- Control panel under the door of a countertop oven. It also joins the base to the door frame and holds the door's lower pivot.
- Datum: x from the middle, y back from the panel's face, z up from the base floor.
- Base: M4 thread-forming screws, driven into this part from below, at x 0 and ±210, y 13.
- Door frame: stands at z 82.5, from y 55 to 75; M4 screws at x 0 and ±200, y 67.
- Side panels: inner faces at x ±294, front edges at y 97; M4 thread-forming screws, driven into this part, at y 107, z 21.5.
- Controls at z 39.5: switch cut-out 22.2 x 30.2 at x -241; round ones of 20 at -170, 16 at -111, 12 at 123 and 242; 6 mm dial shafts at -41, 64 and 184, each with two M4 screws 28 apart.
- Pivot: axis at x 273.5, y 21, on a plate under the top. Its 20 mm collar and a stop reaching 23 mm to the left come up through.
- The stop twists that corner with 54 N m.
- M4 earth stud, left side, y 107, z 58.5.
- Steam, grease, daily wiping. 2,000 a year.

Daily wiping and steam call for stainless 304. The part is 1 mm sheet, laser-cut and bent on a press brake, so all the control openings come in the same cut as the outline.

It is an open-backed box, 588 wide and 82.5 high. The top runs back to y 76, so the frame's 20 mm foot has a full seat. A 22 mm lip at the bottom lies on the base floor and takes its screws. The side wings run back to y 116, which puts 19 mm of metal behind the edges of the side panels.

At the pivot the top has a window of 42 x 24 mm. Collar and stop pass through it, and they bear on the plate below instead of on 1 mm sheet. Metal stays all round the window, so the plate can be welded to the underside and pass the 54 N m into the top close to its bend with the face.

Dial shafts get 10 mm holes, so they never rub.

The model, in FreeCAD:

```python
"""Fascia. Here z counts up from the bench; the base floor is at z 26.5."""

import FreeCAD as App
import Part
from FreeCAD import Vector

T = 1
STOUT = 1.5
BEND, FLANGE, GAP = 2 * T, 20, 0.2
PILOT = 2.8
CLINCH = 4
CLEAR = 4.5
HALF = 294
FOOT_H = 25
FLOOR = FOOT_H + STOUT
DECK = 109
FRAME_Y = 55
LAP_Y = 116
FRONT_SCREW_Y = 107
SIDE_SCREWS = [(FRONT_SCREW_Y, 48)]
FASCIA_SCREWS = [(x, FRAME_Y + 12) for x in (-200, 0, 200)]
BASE_SCREWS = [(x, 13) for x in (-210, 0, 210)]
FASCIA_EARTH = (FRONT_SCREW_Y, 85)
DOOR_Y = 2
DOOR_T = 38
HINGE_W = 41
PIVOT_X, PIVOT_Y = HALF - HINGE_W / 2, DOOR_Y + DOOR_T / 2
CONTROL_Z, MAIN_X, LIGHT_X, STEAM_X, DIAL_X, PILOT_X = 66, -241, -170, -111, (-41, 64, 184), (123, 242)
MAIN_CUT = (22.2, 30.2)
LIGHT_CUT = 20
STEAM_CUT = 16
PILOT_CUT = 12
DIAL_SPAN = 28

X, Y, Z = Vector(1, 0, 0), Vector(0, 1, 0), Vector(0, 0, 1)


def slab(x, y, z):
    """A block between two values of x, y and z."""
    low = Vector(*[min(span) for span in (x, y, z)])
    size = [abs(b - a) for a, b in (x, y, z)]
    return Part.makeBox(*size, low)


def pins(axis, points, d, reach=4):
    return [Part.makeCylinder(d / 2, 2 * reach, Vector(*p) - axis * reach, axis) for p in points]


def fold(axis, outline, length):
    """A folded section, with its two bends along the front."""
    points = [Vector(*p) for p in outline]
    section = Part.Face(Part.makePolygon(points + points[:1])).extrude(axis * length)
    for y, radius in ((T, BEND - T), (0, BEND)):
        bends = [
            e for e in section.Edges
            if abs(e.Length - length) < 1e-5 and all(abs(v.Y - y) < 1e-5 for v in e.Vertexes)
        ]
        section = section.makeFillet(radius, bends)
    return section


def both(half):
    return -half, half


deck_end = FRAME_Y + FLANGE + 1
floor_end = FLANGE + 2

fascia = fold(
    X,
    [(BEND - HALF, y, z) for y, z in (
        (deck_end, DECK), (0, DECK), (0, FLOOR), (floor_end, FLOOR),
        (floor_end, FLOOR + T), (T, FLOOR + T), (T, DECK - T), (deck_end, DECK - T))],
    2 * (HALF - BEND),
)
fascia = fascia.fuse(fold(
    Z,
    [(x, y, FLOOR + BEND) for x, y in (
        (-HALF, LAP_Y), (-HALF, 0), (HALF, 0), (HALF, LAP_Y),
        (HALF - T, LAP_Y), (HALF - T, T), (T - HALF, T), (T - HALF, LAP_Y))],
    DECK - FLOOR - 2 * BEND,
))
fascia = fascia.fuse(slab(both(HALF - T - GAP), (BEND + T, deck_end), (DECK - T, DECK)))
for side in (-1, 1):  # closed corners
    fascia = fascia.fuse(slab((side * HALF, side * (HALF - T)), (BEND + T, LAP_Y), (FLOOR, DECK - GAP)))
fascia = fascia.removeSplitter()

cuts = [slab(
    [MAIN_X + x for x in both(MAIN_CUT[0] / 2)], both(BEND), [CONTROL_Z + z for z in both(MAIN_CUT[1] / 2)]
)]
for xs, d in (([LIGHT_X], LIGHT_CUT), ([STEAM_X], STEAM_CUT), (PILOT_X, PILOT_CUT), (DIAL_X, 10)):
    cuts += pins(Y, [(x, 0, CONTROL_Z) for x in xs], d)
cuts += pins(Y, [(x + step, 0, CONTROL_Z) for x in DIAL_X for step in both(DIAL_SPAN / 2)], CLEAR)
cuts += pins(Z, [(x, y, DECK - T) for x, y in FASCIA_SCREWS], CLEAR)
cuts += pins(Z, [(x, y, FOOT_H) for x, y in BASE_SCREWS], PILOT)
cuts += pins(X, [(0, y, z) for y, z in SIDE_SCREWS], PILOT, reach=HALF + 4)
cuts += pins(X, [(T - HALF, *FASCIA_EARTH)], CLINCH)
# pivot and lug stand on the backing below
cuts.append(slab((PIVOT_X - 30, PIVOT_X + 12), (PIVOT_Y - 12, PIVOT_Y + 12), (DECK - T, DECK)))

for tool in cuts:
    fascia = fascia.cut(tool)

result = fascia.removeSplitter()
Part.show(result)
```
